A safety laser scanner stands on the floor at the corner of a pallet, where trucks and feet will knock it. It needs a mount that also protects it.

The scanner's body is 100 × 95 and 75 high. Its rotating head above that must see freely all round. Two ears, 6 thick and 58 either side of its middle, take M5 × 10 screws. A plug and its straight cable reach 40 out of its back, 40 above its foot. The scanner must look diagonally, at 45° to the pallet's edges. The cable leaves parallel to one edge through an M16 gland.

Keep within 200 × 200 on the floor, since trucks pass close. Fix it to the concrete with our usual 12 × 80 anchor screws. It must be easy to see. 100 a year, in a hall that gets wet.

An open tray shields the scanner from all sides and leaves its top free. The walls are 70 high. The scanner stands on the 4 mm floor, so its head begins at 79 and looks over them.

The tray is 185 × 170, laser-cut from S235 and folded on four sides, with the end walls reaching round the corners. The corners are welded only from 12 upward. The 8 × 8 reliefs below the welds stay open as drains: in the wet hall, a tray that is welded shut would fill and drown the scanner's plug. The 4 mm sheet gives the floor five turns of M5 thread, so the scanner needs no nuts underneath.

The scanner sits off centre, 23 and 10 toward the corner that it looks at. This leaves the opposite side free for the plug, for the cable's bend to the gland hole, and for the two anchor holes. These lie 65 apart along one wall, where a socket reaches them from above, past the mounted scanner. The gland hole is at 44, level with the plug. The tray is tumbled and powder-coated yellow.

The part in build123d (millimetres):

```python
"""Scanner guard."""

import math
from functools import cache
from typing import NamedTuple
from build123d import *

CORE = {3: 2.5, 4: 3.3, 5: 4.2, 6: 5, 8: 6.8, 10: 8.5, 12: 10.2, 16: 14}
CLEAR = {3: 3.4, 4: 4.5, 5: 5.5, 6: 6.6, 8: 9, 10: 11, 12: 13.5}
SINK = {3: 6, 4: 7.5, 5: 9.5, 6: 11, 8: 14, 10: 18}
ANCHOR = 12
ANCHOR_LUG = (60, 40, 4)
SHEET = 2
SCANNER_EAR = 58
GUARD = (185, 170, 70)
GUARD_T = ANCHOR_LUG[2]
GUARD_SCANNER = Pos(23, 10) * Rot(0, 0, 135)  # it looks diagonally, toward +x and +y
GUARD_ANCHORS, GUARD_GLAND = [(-64, -10), (-64, 55)], -58


class Holes(NamedTuple):
    """A pattern of holes on a plane whose z points out of the work."""
    on: Plane
    spots: list
    d: float
    depth: float
    tap: float = 0  # depth of the thread; d is then its size
    sink: tuple = (0, 0)  # counterbore: diameter, depth
    ream: bool = False
    through: bool = False
    pitch: float = 0  # fine threads only
    slot: float = 0  # drawn out by this much, along the line to the plane's origin

    @property
    def core(self):
        return self.d - self.pitch if self.pitch else CORE[self.d] if self.tap else self.d


def level(z, way=1):
    return Plane((0, 0, z), x_dir=(1, 0, 0), z_dir=(0, 0, way))


def clearance(on, spots, d, depth, sunk=0):
    return Holes(on, spots, CLEAR[d], depth, sink=(SINK[d], sunk) if sunk else (0, 0), through=True)


def tapped_through(on, spots, d, depth, pitch=0):
    return Holes(on, spots, d, depth, tap=depth, through=True, pitch=pitch)


def slot_outline(h, spot):
    with BuildSketch(h.on) as slot:
        with Locations(spot):
            SlotOverall(h.d + h.slot, h.d, rotation=math.degrees(math.atan2(spot[1], spot[0])))
    return slot.sketch


def outline(points, plane=Plane.XZ):
    """A face through points. A third number breaks that corner: a chamfer, or if negative a radius."""
    with BuildSketch() as sketch:
        Polygon(*[p[:2] for p in points], align=None)
        for x, y, size in (p for p in points if len(p) == 3):
            corner = sketch.vertices().sort_by_distance((x, y, 0))[0]
            chamfer(corner, size) if size > 0 else fillet(corner, -size)
    return plane * sketch.face()


@cache
def hole_shape(d, core, depth, tap, sink, through):
    r, mouth = d / 2, max(sink[0], d) / 2
    points = [(0, 0), (mouth, 0)] + [(mouth, -sink[1]), (r, -sink[1])] * bool(sink[0])
    if tap and not through:
        points += [(r, -tap), (core / 2, -tap)]
    points += [(r, -depth), (0, -depth)] if through else [(core / 2, -depth), (0, -depth - core / 2 * math.tan(math.radians(20)))]
    return Solid.revolve(outline(points), 360, Axis.Z)


def drill(*patterns):
    """Cuts patterns of holes in the part that is being built."""
    for h in patterns:
        if h.slot:
            for spot in h.spots:
                extrude(slot_outline(h, spot), h.depth, dir=-h.on.z_dir, mode=Mode.SUBTRACT)
            continue
        with Locations([h.on.location * Pos(*spot) for spot in h.spots]):
            add(hole_shape(h.d, h.core, h.depth, h.tap, h.sink, h.through), mode=Mode.SUBTRACT)


STANDING = (Align.CENTER, Align.CENTER, Align.MIN)


def mirrored(points):
    return points + [(-x, *rest) for x, *rest in reversed(points)]


CORNER_GAP = 0.15  # in thicknesses; the corners are welded before coating, but only above their reliefs, which stay open as drains
GLAND_D = 16


def channel(width, depth, t):
    """A U of sheet, bent at an inside radius of one thickness."""
    half = [(width / 2 - t, t, -t), (width / 2 - t, depth), (width / 2, depth), (width / 2, 0, -2 * t)]
    return mirrored(half)


def add_tray(length, height, depth, t=SHEET):
    """Adds a tray with four walls to the part that is being built; the end walls reach round the corners."""
    bend, relief = 2 * t, 3 * t
    extrude(outline(channel(length, depth, t), Plane.XZ), height / 2 - bend, both=True)
    extrude(outline(channel(height, depth, t), Plane.YZ), length / 2 - bend, both=True)
    with Locations(*[(side * (length - t) / 2, 0, relief) for side in (1, -1)]):
        Box(t, height, depth - relief, align=STANDING)
    with Locations(*[(0, side * (height - t) / 2, relief) for side in (1, -1)]):
        Box(length - 2 * t * (1 + CORNER_GAP), t, depth - relief, align=STANDING)


SCANNER_PLUG = (40, 40)  # height and length of its M12 plug


def scanner_holes():
    return clearance(level(6), [(SCANNER_EAR, 0), (-SCANNER_EAR, 0)], 5, 6)


def guard_holes():
    wall = Plane((-GUARD[0] / 2, 0, 0), x_dir=(0, -1, 0), z_dir=(-1, 0, 0))
    return dict(anchors=clearance(level(GUARD_T), GUARD_ANCHORS, ANCHOR, GUARD_T),
                gland=Holes(wall, [(-GUARD_GLAND, GUARD_T + SCANNER_PLUG[0])], GLAND_D + 0.2, GUARD_T, through=True),
                scanner=tapped_through(Plane(Pos(0, 0, GUARD_T) * GUARD_SCANNER), scanner_holes().spots, 5, GUARD_T))


@cache
def make_scanner_guard():
    with BuildPart() as guard:
        add_tray(*GUARD, GUARD_T)
        drill(*guard_holes().values())
    return guard.part


result = make_scanner_guard()
```
